The operator of a telegraph relay turns this part with two fingers, several times a day, to match the instrument to the line.

It sits on top of a vertical steel screw. Heights are from the screw's shoulder, which is 5.4 mm in diameter:
- Above the shoulder is a 3.9 mm square, 3.5 mm long, with an M2.5 thread 6.5 mm deep in its end.
- A fixed cap, 14.5 mm across, ends 2 mm below the shoulder.
- A moving lever's end comes within 13.8 mm of the axis.
- The part must pass 0.5 N m to the screw and come off for cleaning.
- It is seen and handled daily, in a dry office.
- 200 a year, from an instrument workshop.

At 0.5 N m a 19.5 mm knob needs 51 N at its rim, about as hard as two fingers can turn, and it still clears the lever by 4 mm. It is turned from brass.

The rim is 4.8 mm thick: two knurled beads with a groove between them. A flared hub holds it 4.4 mm above the shoulder, so fingertips clear the cap.

A 4 mm square socket takes the torque; pressure on its sides peaks at about 28 MPa. It is 4 mm deep for a 3.5 mm square, so the hub seats on the shoulder and not on the square's end. A round hole drilled first clears the way for cutting the square. An M2.5 × 10 countersunk screw through the top holds the knob down and bites 4.3 mm into the thread. A shallow ring is turned in the top face.

CAD program (CadQuery, mm):

```python
"""Tension knob."""

import cadquery as cq
from math import pi

M2_5_CLEAR = 2.7
KNURL_PITCH, KNURL_DEPTH = 0.8, 0.15
SQUARE = 4
SQUARE_L = 3.5
TENSION_KNOB_D, TENSION_KNOB_T, TENSION_KNOB_H, TENSION_RING = 19.5, 4.8, 9.2, (5.3, 7.938, 0.7)
KNOB_SINK = 5.5


def rim(profile, d, z0, z1):
    """A rim of two knurled beads with a round groove between them."""
    r, mid = d / 2, (z0 + z1) / 2
    return (
        profile.lineTo(r - 0.6, z0)
        .lineTo(r, z0 + 0.6)
        .lineTo(r, mid - 0.5)
        .threePointArc((r - 0.5, mid), (r, mid + 0.5))
        .lineTo(r, z1 - 0.6)
        .lineTo(r - 0.6, z1)
    )


def knurl(d, z0, z1):
    """The furrows of a straight knurl on a rim."""
    count = 4 * round(pi * d / KNURL_PITCH / 4)
    return (
        cq.Workplane("XY", origin=(0, 0, z0))
        .polarArray(d / 2, 180 / count, 360, count)
        .polygon(4, 2 * KNURL_DEPTH)
        .extrude(z1 - z0)
    )


def drilled(d, depth):
    """The room of a blind hole with the drill's point."""
    return (
        cq.Workplane("XZ")
        .polyline([(0, 0), (d / 2, 0), (d / 2, depth), (0, depth + 0.3 * d)])
        .close()
        .revolve(360, (0, 0, 0), (0, 1, 0))
    )


def knob_ring(top, radius, ball, depth):
    return (
        cq.Workplane("XZ")
        .moveTo(radius, top + ball / 2 - depth)
        .circle(ball / 2)
        .revolve(360, (0, 0, 0), (0, 1, 0))
    )


top, under = TENSION_KNOB_H, TENSION_KNOB_H - TENSION_KNOB_T
profile = cq.Workplane("XZ").lineTo(3.4, 0).radiusArc((4.6, under), 10)
knob = (
    rim(profile, TENSION_KNOB_D, under, top)
    .lineTo(0, top)
    .close()
    .revolve(360, (0, 0, 0), (0, 1, 0))
    .cut(knob_ring(top, *TENSION_RING))
    .cut(knurl(TENSION_KNOB_D, under, top))
    .cut(cq.Workplane("XY").box(SQUARE, SQUARE, SQUARE_L + 0.5, centered=(True, True, False)))
    .cut(drilled(SQUARE, SQUARE_L + 1.5))
    .copyWorkplane(cq.Workplane("XY", origin=(0, 0, top)))
    .cskHole(M2_5_CLEAR, KNOB_SINK, 90)
)

result = knob
```
